- One cross frame in the pod of a 12.5 kg drone. It stiffens the shells, holds the floor down and carries the back of an avionics tray.
- Datum: y from the centre plane, z from the ground.
- Pod inside: 189 mm wide, z = 112 to 279.5; a seam strip 20 x 0.8 mm lies along the belly.
- Floor: 140 mm wide, z = 128 to 132, passes through. Landing pushes it up with about 75 N here.
- Tray: 110 mm wide, 1.5 mm thick, underside at z = 214. It slides in from the front, out of the fitter's sight, and must be held up and down.
- Hatch above: two rails 3 mm thick, at y = 29 to 32 on each side, lower edge at z = 271. They locate the hatch sideways.
- Cables and cooling air pass fore and aft, above and below the tray.
- 200 a year.

Everything this frame does lies in one plane, so it is a flat ring of 4 mm plywood, laser-cut. Plywood bonds well to the shells, and all slots come in the same cut.

The floor sits in a slot 140.2 mm wide and 4.2 mm high. Above it the window narrows to 100 mm, which leaves a ledge about 20 mm wide over each floor edge. A landing then presses the floor against wood, about 37 N a side, and doesn't pull on glue.

The tray's slot is 1.8 mm high at its ends and flares to 7.8 mm toward the middle. This steers the tongue in unseen, but only if the tray's rear corners are cut off: a square edge 110 mm wide meets the 1.8 mm ends at once, with only 0.3 mm to spare in height, and never uses the flare. The tray still has such an edge, so its designer is asked to cut off both rear corners, 12 mm across and 7 mm along. Its tip is then 86 mm wide and enters the flare even when it comes 3 mm too high or too low. An 11 mm web remains between the flare and the lower window.

The upper window, 144 mm wide up to z = 262, passes cables and air. Two notches 3.4 mm wide take the hatch rails with 0.2 mm a side. A shallow notch in the belly clears the seam strip.

The model, in build123d:

```python
"""Rear frame, drawn flat: the pod's y runs along X and its height z along Y; the thickness rises along Z, toward the nose."""

from bisect import bisect
from functools import cache
from math import cos, hypot, pi, sin
from build123d import *

LEFT, RIGHT, UPPER, LOWER = 1, -1, 1, -1
SIDES = (LEFT, RIGHT)
GLUE = 0.12  # bond line between a skin and what stiffens it
PLAY = 0.1  # round tabs, tubes and inserts in their holes
PLY = 3
FRAME_PLY = 4
SEAM_DRAFT = 0.03  # lean of the pod's and booms' walls at their seams
STRIP_GLUE = 0.18  # bond line of the strips that back the pod's seam
POD_ROWS = ((-338, 170, 242, 35, 206, 2.3, 2.3), (-290, 149, 251, 57, 202, 3, 2.9), (-220, 126, 263, 79, 198, 3.8, 3.3),
            (-120, 111, 279, 95, 194, 4.5, 3.4), (0, 108, 291, 101, 190, 4.5, 3.3), (130, 108, 294, 102, 188, 4.5, 3.1),
            (260, 108, 290, 98, 184, 4.5, 2.7), (380, 111, 269, 85, 177, 3.8, 2.4), (465, 123, 233, 60, 172, 2.8, 2.2),
            (515, 142, 201, 34, 170, 2.2, 2), (534, 157, 184, 17, 170, 2, 2), (540, 164, 176, 7, 170, 2, 2))
POD_SKIN = 1.4
HATCH_CORNER = (157, 276)
LID_GAP = 0.2
LID_RAIL_X, LID_RAIL_Y, LID_RAIL = (-248, 52), 29, 7
REAR_FRAME_X = -104
FLOOR_Z = 128
FLOOR_HALF = 70
FLOOR_TOP = FLOOR_Z + FRAME_PLY
FLOOR_LEDGE = 20  # the frames reach over each edge of the floor, and hold it down in a landing
TRAY_Z = 214
TRAY_T = 1.5
TRAY_HALF = 55
TRAY_LEAD = (7, 12, 3)
POD_STRIP = (20, 0.8)
POD_STRIPS = {"Rear belly strip": (LOWER, (-330, -295, -270, -245, -220, -195, -170, -145, -115, -73)),
              "Front belly strip": (LOWER, (73, 300, 355, 385, 415, 445, 475)),
              "Rear crown strip": (UPPER, (-330, -290, -250)), "Front crown strip": (UPPER, (54, 90, 130, 154))}
UP = (Align.CENTER, Align.CENTER, Align.MIN)
CUT = Mode.SUBTRACT


def blend(t, a, b, slope_a, slope_b):
    return (1 - t) ** 2 * ((1 + 2 * t) * a + t * slope_a) + t * t * ((3 - 2 * t) * b + (t - 1) * slope_b)


@cache
def row_slopes(rows, column):
    rates = [(b[column] - a[column]) / (b[0] - a[0]) for a, b in zip(rows, rows[1:])]
    return [rates[0], *(2 * p * q / (p + q) if p * q > 0 else 0 for p, q in zip(rates, rates[1:])), rates[-1]]


def row_at(rows, x):
    """The sizes at station x, on fair curves that pass through the rows and never overshoot them."""
    k = min(max(bisect([r[0] for r in rows], x) - 1, 0), len(rows) - 2)
    step = rows[k + 1][0] - rows[k][0]
    return [blend((x - rows[k][0]) / step, rows[k][i], rows[k + 1][i], *(s * step for s in row_slopes(rows, i)[k:k + 2])) for i in range(1, len(rows[0]))]


def fair(points):
    return Edge.make_spline([Vector(p) for p in points], parameters=list(range(len(points))))


def between(one, other):
    """The flat face between two fair curves that run the same way."""
    ends = [Edge.make_line(one[k], other[k]) for k in (0, -1) if (Vector(one[k]) - Vector(other[k])).length > 1e-6]
    face = Face(Wire([fair(one), fair(other), *ends]))
    return face if face.normal_at().Z > 0 else -face


@cache
def section_sizes(rows, x, wall):
    """The row at x, wall inside the skin."""
    sizes, rates = row_at(rows, x), [min(abs(q - p), 2.5) for p, q in zip(row_at(rows, x - 0.5), row_at(rows, x + 0.5))]
    return [*(size + inward * wall * hypot(1, rate) for size, inward, rate in zip(sizes, (1, -1, -1), rates)), *sizes[3:]]


def arch_point(rows, x, wall, share):
    """A point of half a body section as (along the seam's plane, away from it); share runs from one seam to the other."""
    a, b, high, crest, full_a, full_b = section_sizes(rows, x, wall)
    c, s = abs(cos(pi * share)), abs(sin(pi * share)) * (0 < share < 1)
    edge, full = (a, full_a) if share < 0.5 else (b, full_b)
    r = (c ** full + s ** full) ** (-1 / full)
    return crest + (edge - crest) * r * c * (1 - SEAM_DRAFT * r * s), high * r * s


def arch(rows, x, wall=0.0, count=40):
    return [arch_point(rows, x, wall, k / count) for k in range(count + 1)]


def pod_section(x, wall=POD_SKIN + GLUE):
    """What fits inside the pod at x, as (y, z)."""
    return between(*([(side * v, u) for u, v in arch(POD_ROWS, x, wall)] for side in SIDES))


def on_pod(x, y, wall=0.0, face=UPPER):
    """The point of the pod's crown or belly at (x, y), wall inside the skin."""
    points = arch(POD_ROWS, x, wall, 200)[::-face]
    (z0, y0), (z1, y1) = next(pair for pair in zip(points, points[1:]) if pair[1][1] > abs(y))
    return Vector(x, y, z0 + (z1 - z0) * (abs(y) - y0) / (y1 - y0))


def rail_top(x):
    return on_pod(x, LID_RAIL_Y + PLY, POD_SKIN + GLUE).Z


def frame_station(x):
    """Of the two faces of the frame at x, the one where the pod is narrower."""
    return x + FRAME_PLY * (x > HATCH_CORNER[0])


def frame(x, windows, top=None, holes=()):
    """A plywood frame; windows: (y, half width, bottom, top, radius of the top corners); holes: (y, z, diameter)"""
    with BuildPart() as ring:
        with BuildSketch():
            add(pod_section(frame_station(x)))
            for y, half, low, high, radius in windows:
                with BuildSketch(mode=CUT) as window:
                    with Locations((y, low)):
                        Rectangle(2 * half, high - low, align=UP[1:])
                    if radius:
                        fillet(window.vertices().group_by(Axis.Y)[-1], radius)
            for face, stations in POD_STRIPS.values():
                if stations[0] < x < stations[-1]:
                    with Locations((0, on_pod(frame_station(x), POD_STRIP[0] / 2, face=face).Z)):
                        Rectangle(POD_STRIP[0] + 1, 2 * (POD_SKIN + POD_STRIP[1] + 2 * STRIP_GLUE), mode=CUT)
            if LID_RAIL_X[0] < x < LID_RAIL_X[1]:
                with Locations((0, rail_top(x) - LID_RAIL - PLAY)), GridLocations(2 * LID_RAIL_Y + PLY, 0, 2, 1):
                    Rectangle(PLY + 2 * LID_GAP, 2 * LID_RAIL, align=UP[1:], mode=CUT)
            if top:
                split(bisect_by=Plane.XZ.offset(-top))
            for y, z, d in holes:
                with Locations((y, z)):
                    Circle(d / 2, mode=CUT)
        extrude(amount=FRAME_PLY)
    return ring.part


def floor_windows(half, top, radius):
    """The slot that houses the floor, and the window between its ledges"""
    return [(0, half + PLAY, FLOOR_Z, FLOOR_TOP + 2 * PLAY, 0), (0, half - FLOOR_LEDGE, FLOOR_Z, top, radius)]


_, wide, high = TRAY_LEAD
with BuildPart() as ring:
    add(frame(REAR_FRAME_X, [*floor_windows(FLOOR_HALF, 200, 14), (0, 72, TRAY_Z + 7, 262, 34)]))
    with BuildSketch(), Locations((0, TRAY_Z)):  # the tray's slot flares toward the middle, to steer its tongue in once the tray's rear corners are cut off
        edge, top = TRAY_HALF + 0.3, TRAY_T + 0.3
        half = [(edge - wide, -high), (edge - 3, 0), (edge, 0), (edge, top), (edge - 3, top), (edge - wide, top + high), (edge - wide, 10)]
        Polygon(*half, *[(-y, z) for y, z in half[::-1]], align=None)
    extrude(amount=FRAME_PLY, mode=CUT)

result = ring.part
```
